Datum: underside on the valve block's spigot, z up, front −y.

- Backbone of a dosing pump: clamps the glass cylinder, guides the piston rod, carries the motor.
- Spigot: 33 mm outside, 25.2 inside; four notches at 45°, 4.76 wide, 3 deep, must stop rotation.
- Collar: opening 29.5 mm, presses down at z 3.
- Cylinder: 25 mm, top at z 37, under a 1.5 mm seal that needs 1.2 mm. It must be visible from the front.
- Rod head: 16 mm. Its 3 mm front pin travels from z 42.8 to 74.8 and needs end stops.
- Motor mount: M22 × 1, z 77 to 85.
- Housing screws: x ±14.8, z 49 and 72, with 2.4 mm between the bosses.
- Sensor board: holes x ±5.5, z 64.5, face y 11.9.
- Pull: 165 N at stall.
- 2,000 a year.

So many neighbours on one axis are best held by one piece. PBT-GF30 is stiff and mouldable. Slides form the bore and the top face, and the mould parts through the ribs.

A 31.5 mm foot lies under the collar, with four lugs 4.6 wide and 2.8 deep in the notches. The 29 mm sleeve above it ends inside in a ledge at z 38.2, which squeezes the seal to 1.2 mm. A window of 18 × 24 mm shows the cylinder. The sleeve keeps about 109 mm² there: 165 N gives a mean 1.5 MPa.

Above, a 21 mm guide has a drafted bore that narrows to 16.3 mm. Its 3.2 mm slot is 35 mm long, so the pin has exactly 32 mm between the ends. If the motor drives the pin into the lower end, 165 N on 3 × 1.9 mm is 29 MPa, which the glass-filled plastic bears.

Side ribs 2.4 mm thick are clamped by the housing. Two bosses carry the sensor board.

CAD program (FreeCAD, mm):

```python
"""Frame."""

import math

import FreeCAD as App
import Part
from FreeCAD import Vector

DRAFT = 1
FRONT = App.Rotation(Vector(1, 0, 0), 90)  # turn +z toward -y
SPIGOT_TOP = 49
FLOOR_Z = 40
NOTCH_W, NOTCH_DEEP, NOTCHES = 4.763, 3, 4  # they key the frame to the spigot
STROKE = 32
CYLINDER_D = 25
CYLINDER_L = 46
SEAL_GAP = 1.2
CYLINDER_Z = FLOOR_Z - SPIGOT_TOP
PISTON_Z = CYLINDER_Z + 0.3
PISTON_H = 13
ROD_L = 44.7
RUNNER_D = 16
PIN_D = 3
PIN_DOWN = 6.2
ROD_TOP = PISTON_Z + PISTON_H + ROD_L
PIN_Z = ROD_TOP - PIN_DOWN
FOOT_D, FOOT_H, SLEEVE_D, GUIDE_D, FRAME_H, FRAME_THREAD, MOUNT_DEEP = 31.5, 3, 29, 21, 85, 22, 8
LEDGE_Z, RIB_X, RIB_T = CYLINDER_Z + CYLINDER_L + SEAL_GAP, 14.4, 2.4
SHELL_SCREWS = [(x, z) for x in (-14.8, 14.8) for z in (49, 72)]
HEAD_BOARD_Y = 11.9
HEAD_BOARD_Z = 64.5
HEAD_BOARD_HOLES = (-5.5, 5.5)


def turned(contour):
    """The solid that an outline of (r, z) sweeps about z."""
    outline = [(0, contour[0][1]), *contour, (0, contour[-1][1])]
    points = [Vector(r, 0, z) for r, z in outline]
    face = Part.Face(Part.makePolygon(points + points[:1]))
    return face.revolve(Vector(0, 0, 0), Vector(0, 0, 1), 360)


def rounded_rectangle(w, l, r, z):
    x, y = w / 2 - r, l / 2 - r
    centres = [(x, y), (-x, y), (-x, -y), (x, -y)]
    arcs = [Part.makeCircle(r, Vector(cx, cy, z), Vector(0, 0, 1), 90 * i, 90 * i + 90)
            for i, (cx, cy) in enumerate(centres)]
    edges = []
    for i, arc in enumerate(arcs):
        following = arcs[(i + 1) % 4]
        edges += [arc, Part.makeLine(arc.Vertexes[-1].Point, following.Vertexes[0].Point)]
    return Part.Wire(edges)


def slab(w, l, r, start, end, draft=DRAFT):
    """A block with round corners that narrows from start to end."""
    inset = abs(end - start) * math.tan(math.radians(draft))
    return Part.makeLoft([rounded_rectangle(w, l, r, start),
                          rounded_rectangle(w - 2 * inset, l - 2 * inset, r - inset, end)], True, True)


def frame_room():
    return turned([(CYLINDER_D / 2 + 0.5, 0), (CYLINDER_D / 2 + 0.15, LEDGE_Z), (RUNNER_D / 2 + 0.65, LEDGE_Z), (RUNNER_D / 2 + 0.15, FRAME_H)])


thread_z = FRAME_H - MOUNT_DEEP
frame = turned([(FOOT_D / 2, 0), (FOOT_D / 2, FOOT_H), (SLEEVE_D / 2, FOOT_H), (SLEEVE_D / 2, LEDGE_Z + 1.5), (GUIDE_D / 2, LEDGE_Z + 3),
                (GUIDE_D / 2, thread_z - 0.5), (FRAME_THREAD / 2, thread_z), (FRAME_THREAD / 2, FRAME_H - 0.6), (FRAME_THREAD / 2 - 0.6, FRAME_H)])

# the ribs that the shells clamp
ribs = Part.makeBox(2 * RIB_X, RIB_T, thread_z - LEDGE_Z - 2, Vector(-RIB_X, -RIB_T / 2, LEDGE_Z))
for x, z in SHELL_SCREWS:
    ribs = ribs.cut(Part.makeCylinder(1.3, RIB_T, Vector(x, -RIB_T / 2, z), Vector(0, 1, 0)))
frame = frame.fuse(ribs).removeSplitter()

# lugs in the spigot's notches, so that a turn of the housing leaves the collar tight
lug_h = NOTCH_DEEP - 0.2
lug_w = NOTCH_W - 0.16
ring = Part.makeCylinder(FOOT_D / 2 - 0.2, lug_h, Vector(0, 0, -lug_h))
ring = ring.cut(Part.makeCylinder(CYLINDER_D / 2 + 0.6, lug_h, Vector(0, 0, -lug_h)))
lugs = []
for i in range(NOTCHES):
    bar = Part.makeBox(FOOT_D / 2, lug_w, lug_h, Vector(0, -lug_w / 2, -lug_h))
    bar.rotate(Vector(0, 0, 0), Vector(0, 0, 1), (180 + 360 * i) / NOTCHES)
    lugs.append(ring.common(bar))
frame = frame.multiFuse(lugs).removeSplitter()

post_l = HEAD_BOARD_Y - 5
for x in HEAD_BOARD_HOLES:
    base = Vector(x, 5, HEAD_BOARD_Z)
    post = Part.makeCone(2.5, 2.5 - post_l * math.tan(math.radians(DRAFT)), post_l, base, Vector(0, 1, 0))
    frame = frame.fuse(post).removeSplitter()
    frame = frame.cut(Part.makeCylinder(0.9, post_l, base, Vector(0, 1, 0)))

frame = frame.cut(frame_room())

# its ends stop the guide pin
slot_r = (PIN_D + 0.2) / 2
slot_bottom = PIN_Z - PIN_D / 2
slot_top = PIN_Z + STROKE + PIN_D / 2
a = Vector(-slot_r, 0, slot_bottom + slot_r)
b = Vector(slot_r, 0, slot_bottom + slot_r)
c = Vector(slot_r, 0, slot_top - slot_r)
d = Vector(-slot_r, 0, slot_top - slot_r)
slot = Part.Wire([
    Part.Arc(a, Vector(0, 0, slot_bottom), b).toShape(),
    Part.LineSegment(b, c).toShape(),
    Part.Arc(c, Vector(0, 0, slot_top), d).toShape(),
    Part.LineSegment(d, a).toShape(),
])
frame = frame.cut(Part.Face(slot).extrude(Vector(0, -GUIDE_D, 0)))

window = slab(18, 24, 3, SLEEVE_D / 2 + 1, 5, 2)
window.Placement = App.Placement(Vector(0, 0, 24), FRONT)
frame = frame.cut(window)  # shows the cylinder

result = frame.removeSplitter()
Part.show(result)
```
